Carries the gripper of a 5 kg robot arm and houses a small circuit board. Heights count from the tool face toward the arm.

- Tool face to ISO 9409-1-50-4-M6: 63 mm register, 31.5 mm recess, four M6 on a 50 mm circle at 45° + 90°k, 6 mm dowel hole on it at 0°.
- A closing ring, 75 mm across, sits 31 mm up. Its spigot, 53.96 mm across, enters 1.5 mm. Ten M2.5 screws on a 62 mm circle, at ±15°, ±45°, ±75°, ±105° and ±135°, enter 4.5 mm.
- Board: 52 mm across, 1.6 mm thick, two M2.5 screws on a 44 mm circle at 90° and 270°. Solder joints stand out below its middle.
- M8 socket at 180°, pointing outward, 9 mm long behind its collar.
- Peak 34 N m; IP54, so no hole from the tool face may reach the board.
- 1,000 a year.

The tool face needs accurate round fits, and 1,000 small pieces a year do not call for a casting die. So I turn the body from 6061-T6 bar and drill it from three sides.

A 54 mm room opens toward the arm and takes the board and the ring's spigot. The board rests on a ledge 14 mm from the tool face. A well below it, 38 mm across and 2 mm deep, keeps its solder joints off the metal.

That ledge height also keeps the tool face sealed. The M6 threads are 8 mm deep, and their drill points end 3 mm short of the ledge. Between recess and well, 6 mm of metal remains.

The socket sits 21.5 mm up, in a 12 mm spot face that gives its collar a flat seat. The wall there is nearly 10 mm thick, so the socket's 9 mm body stays within it and clear of the board.

The model, in build123d:

```python
"""Tool body. z points toward the arm, and the tool face lies at z = -36.5."""

import math
from types import SimpleNamespace
from build123d import *

SHOULDER_OFFSET = 140.5
WRIST_OFFSET = 102.5
TOOL_OFFSET = 94
MODULE = dict(
    size=("Large", "Small"),
    span=(SHOULDER_OFFSET, WRIST_OFFSET),
    # housing
    barrel_d=(118, 78), nose_d=(116, 76), nose_z=(-63, -45), crease_z=(-61.5, -42.5),
    rim_z=(51, 34), bead=(0.4, 0.8), port_d=(114, 75), port_x=(70, 49),
    bore_d=(112.4, 73.2), ledge=(4.5, 4),
    hub_rib_r=(18, 12), ring_rib_r=(40, 25), window_w=(12, 9),
    # bayonet coupling
    spigot_d=(109, 71), recess=(5, 4), key_plate=(6, 5), lip_d=(111.4, 73), neck_d=(82, 50), groove=(4.5, 4),
    stud=(4, 3), stud_length=(14, 10), stud_r=(49, 31), stations=(16, 12), keyhole_d=(8.6, 6.8), twist=(8, 10),
    stud_depth=(8.5, 6.5), washer_d=(8, 6), washer_t=(0.8, 0.5),
    # cap
    cap_z=(83, 62), cap_wall=(2.8, 2.2), cap_draft=(2, 2.5), cap_edge=(5, 2.5), cap_bevel=(0, 4),
    standoff_r=(47, 30.5), standoff_at=((45, 135, 225, 315), (60, 180, 300)), standoff=(35, 28),
    # output flange and wire tube
    back_d=(104, 69), back_z=(-60.5, -45.5), flange_screw=(6, 3), flange_screw_length=(20, 16), flange_screw_r=(32, 20),
    flange_seat=(7, 4.5), hub_d=(36, 25), hub_screw=(2.5, 2), hub_screw_r=(14.5, 9.5),
    pilot_d=(40, 26), hub_boss_d=(22, 13), tube_d=(15, 8), tube_bore=(11.7, 6.5), tube_stock=(5 / 8 * IN, 8.5), tube_end_d=(14, 7.5),
    tail=("6702", "MR128"), tail_d=(21, 12), tail_w=(4, 3.5), tail_race=(1, 0.7),
    # strain wave gear with its crossed roller bearing
    gear=(25, 14), ratio=(120, 100), rated=(133, 13.5), peak=(207, 34), speed=(150, 180),
    gear_d=(110, 70), output_z=(-57.5, -42), spline_z=(-34, -27.5), case_z=(-20, -19.5),
    roller_r=(42, 25), roller=(4, 2.5), roller_z=(-41.5, -32.5), web=(12, 7), cup_d=(63, 36), cam_z=(-32, -26.5),
    gear_screw=(4, 3), gear_screw_length=(30, 20), gear_screws=(12, 8), gear_screw_r=(51, 32), register_d=(90, 56), register_bore=(80, 48),
    # motor: its back EMF at 3000 rpm leaves a third of the 48 V for winding, bridge and cable
    motor_nm=(1.5, 0.2), motor_amps=(12, 1.7), motor_emf=(32, 30),
    case_d=(93, 57), case_flange=(4, 3), stator_d=(76, 44), stator_z=(-2, -6), stack=(20, 12), coil=(5, 3.5), rotor_d=(46, 26),
    bearing=("6805", "6802"), journal_d=(25, 15), bearing_d=(37, 24), bearing_w=(7, 5), race=(1.9, 1.45),
    seal_d=(33, 21), seal_w=(4, 3), v_ring=(3, 2), v_ring_size=(14, 8), rotor_bore=(28, 17), lead_slot=(10, 8), lead_hole=(6.5, 4.2),
    plate_z=(35, 20), deck_z=(42, 26), plate_d=(105, 68), plate_screw=(4, 3), plate_screw_r=(42.25, 25.25), plate_screw_at=(20, 45),
    # pin brake: a disc spring squeezes the spoked ring between two linings. At a friction of 0.3 to 0.4 it slips at 148 to 197 N m
    # and 22 to 30 N m on the joint: above the rated torque, and below the gear's peak
    shoulder_d=(30, 20), collar_d=(38, 26), star_z=(27.5, 13.5), star=(2, 1.5), spoke_r=(32.5, 20), spoke_w=(7, 3.5), spoke_fillet=(8, 2), clamp=(1.5, 1), clamp_d=(48, 32),
    disc_d=(46.5, 31.7), disc_bore=(30.5, 20.4), disc_t=(0.6, 0.3), disc_free=(1.4, 0.9), disc_cone=(0.2, 0.15), disc_n=(120, 32),
    clip_groove_d=(28.6, 19), clip_t=(1.5, 1.2), clip_w=(3.5, 2.6),  # DIN 471
    pin_d=(5, 3), pin_r=(30, 18.5), stroke=(3, 2.5), solenoid_d=(16, 11), solenoid_w=(6, 4), nose_thread=(8, 6), nose_length=(10, 9),
    pin_out_n=(0.4, 0.2), pin_in_n=(0.7, 0.3),  # the return spring's force with the pin dropped and pulled in
    # encoders and board
    encoder_d=(40, 24), board_d=(106, 66), notch_w=(30, 20), spacer=(18, 16),
    lead_notches_at=((155, 205, 333), (145, 215, 325)), bus_amps=(16, 5),
    # sockets on the board, as (radius, angle): bus wires from the port and from the tube, motor
    port_power=((33, 0), (16, 0)), port_can=((42.5, 20), (27, 24)), tube_power=((34, 245), (24, 245)), tube_can=((16, 330), (13, 322)),
    motor_socket_r=(49.5, 30), notch_r=(56.5, 34.5),
)
LARGE, SMALL = (SimpleNamespace(**{name: pair[k] for name, pair in MODULE.items()}) for k in (0, 1))
RIM_SLANT = 13
EDGE = 0.4
PILOT = 2
LIP = 0.8
HUB_FLOOR = 3.5
LINING = 0.8
SHAFT_FLAT = 1
ENCODER_HUB = 3
ENCODER_TRACK = 2.5
ENCODER_GAP = 0.5
ENCODER_H = ENCODER_HUB + ENCODER_TRACK
READER_L = 10
READER_GAP = 0.5
for m in (LARGE, SMALL):
    m.floor_x = m.port_x - m.recess
    m.face_z = m.floor_x - m.span
    m.low_rim_z = m.rim_z - m.barrel_d / 2 * math.tan(math.radians(RIM_SLANT))
    m.ledge_z = m.case_z + m.case_flange
    m.bearing_z = m.case_z + m.seal_w + 1
    m.rear_bearing_z = m.plate_z - PILOT
    m.collar_z = m.star_z + m.star + LINING
    m.clamp_z = m.star_z - LINING - m.clamp
    m.disc_z = m.clamp_z - m.disc_t - m.disc_cone
    m.flat_x = m.shoulder_d / 2 - SHAFT_FLAT
    m.end_d = m.journal_d - 1
    m.shaft_z = (m.cam_z - 2, m.deck_z + ENCODER_GAP + ENCODER_H)
    m.tube_z = (m.face_z + HUB_FLOOR, m.shaft_z[1] + ENCODER_GAP + ENCODER_H)
    m.reader_r = m.encoder_d / 2 + READER_GAP + READER_L / 2
    m.board_z = m.deck_z + m.spacer
    m.spacer_r = m.pin_r + 0.5
    m.band_w = m.groove + 2 * LIP
    m.cover_z = m.face_z + m.key_plate + m.groove + LIP
    m.studs_at = [360 / m.stations * k for k in range(m.stations) if k % (m.stations // 2)]
    m.gear_screws_at = [360 / m.gear_screws * (k + 0.5) for k in range(m.gear_screws)]
    m.plate_screws_at = [m.plate_screw_at + 90 * k for k in range(4)]
TOOL_FACE = -TOOL_OFFSET - SMALL.face_z
TOOL_REGISTER_D, TOOL_REGISTER, TOOL_RECESS_D, TOOL_RECESS = 63, 6, 31.5, 6
TOOL_BOLT_R, TOOL_BOLTS_AT, TOOL_THREAD, TOOL_DOWEL, TOOL_DOWEL_AT = 25, (45, 135, 225, 315), 8, 6, 0
TOOL_SEAM = -5.5
TOOL_ROOM_D = 54
TOOL_LEDGE = -22.5
TOOL_WELL_D = 38
TOOL_RING_SCREWS_AT = [side * angle for side in (1, -1) for angle in (15, 45, 75, 105, 135)]
TOOL_BOARD_SCREW_R = 22
TOOL_BOARD_SCREWS_AT = (90, 270)
TOOL_SOCKET_AT, TOOL_SOCKET_Z, TOOL_SOCKET_R, TOOL_SPOT_D = 180, -15, 36.8, 12
PITCH = {2: 0.4, 2.5: 0.45, 3: 0.5, 4: 0.7, 6: 1, 8: 1.25}
UP = (Align.CENTER, Align.CENTER, Align.MIN)
DOWN = (Align.CENTER, Align.CENTER, Align.MAX)


def tan(angle):
    return math.tan(math.radians(angle))


def circle_of(r, angles, z=0):
    """Places on a circle, each with its x pointing outward."""
    return [Rot(0, 0, angle) * Pos(r, 0, z) for angle in angles]


def radial(r, angle, z):
    """A place on a cylinder, with its z pointing outward."""
    return Rot(0, 0, angle) * Pos(r, 0, z) * Rot(0, 90, 0)


def outline(points):
    """The corners of a profile; a third number chamfers that corner."""
    corners = []
    for k, (r, z, *edge) in enumerate(points):
        for other in (points[k - 1], points[(k + 1) % len(points)]) if edge else ():
            share = edge[0] / math.dist((r, z), other[:2])
            corners.append((r + (other[0] - r) * share, z + (other[1] - z) * share))
        if not edge:
            corners.append((r, z))
    return corners


def section(points, plane=Plane.XZ):
    """The half section (r, z) of a round piece."""
    return plane * Face(Wire.make_polygon(outline(points)))


def spun(points):
    return Solid.revolve(section(points), 360, Axis.Z)


def drill_depth(d, depth):
    return depth + 2 * PITCH[d]


def tapped(d, depth):
    """A blind tapped hole going down from z = 0."""
    core, floor = (d - PITCH[d]) / 2, drill_depth(d, depth)
    return spun([(0, 0), (0, -floor - core * tan(20)), (core, -floor), (core, -depth), (d / 2, -depth), (d / 2, 0)])


def tool_body_profile():
    r, step, floor = SMALL.port_d / 2, TOOL_FACE + TOOL_REGISTER, TOOL_LEDGE - 2
    return [(0, TOOL_FACE + TOOL_RECESS), (TOOL_RECESS_D / 2, TOOL_FACE + TOOL_RECESS), (TOOL_RECESS_D / 2, TOOL_FACE, EDGE), (TOOL_REGISTER_D / 2, TOOL_FACE, 0.8),
            (TOOL_REGISTER_D / 2, step), (r, step, 1), (r, TOOL_SEAM, 0.3), (TOOL_ROOM_D / 2, TOOL_SEAM, EDGE), (TOOL_ROOM_D / 2, TOOL_LEDGE),
            (TOOL_WELL_D / 2, TOOL_LEDGE), (TOOL_WELL_D / 2, floor), (0, floor)]


TOOL_SOCKET = radial(TOOL_SOCKET_R, TOOL_SOCKET_AT, TOOL_SOCKET_Z)
LARGE.lead = SimpleNamespace(motor=84, encoder=58, brake=50, tube=(34, 32), port=(26, 45), twist=142, bush=55, tie=35)
SMALL.lead = SimpleNamespace(motor=80, encoder=42, brake=40, tube=(22, 28), port=(22, 38), twist=105, bush=36, tie=31)

with BuildPart() as body:
    revolve(section(tool_body_profile()), Axis.Z)
    with Locations(*[place * Rot(180, 0, 0) for place in circle_of(TOOL_BOLT_R, TOOL_BOLTS_AT, TOOL_FACE)]):
        add(tapped(6, TOOL_THREAD), mode=Mode.SUBTRACT)
    with Locations(*circle_of(TOOL_BOLT_R, [TOOL_DOWEL_AT], TOOL_FACE)):
        Cylinder(TOOL_DOWEL / 2, TOOL_DOWEL + 1, align=UP, mode=Mode.SUBTRACT)
    with Locations(*circle_of(SMALL.stud_r, TOOL_RING_SCREWS_AT, TOOL_SEAM)):
        add(tapped(2.5, 5.5), mode=Mode.SUBTRACT)
    with Locations(*circle_of(TOOL_BOARD_SCREW_R, TOOL_BOARD_SCREWS_AT, TOOL_LEDGE)):
        add(tapped(2.5, 5.5), mode=Mode.SUBTRACT)
    with Locations(TOOL_SOCKET):
        Cylinder(TOOL_SPOT_D / 2, 2, align=UP, mode=Mode.SUBTRACT)
        Cylinder(4, 12, align=DOWN, mode=Mode.SUBTRACT)

result = body.part
```
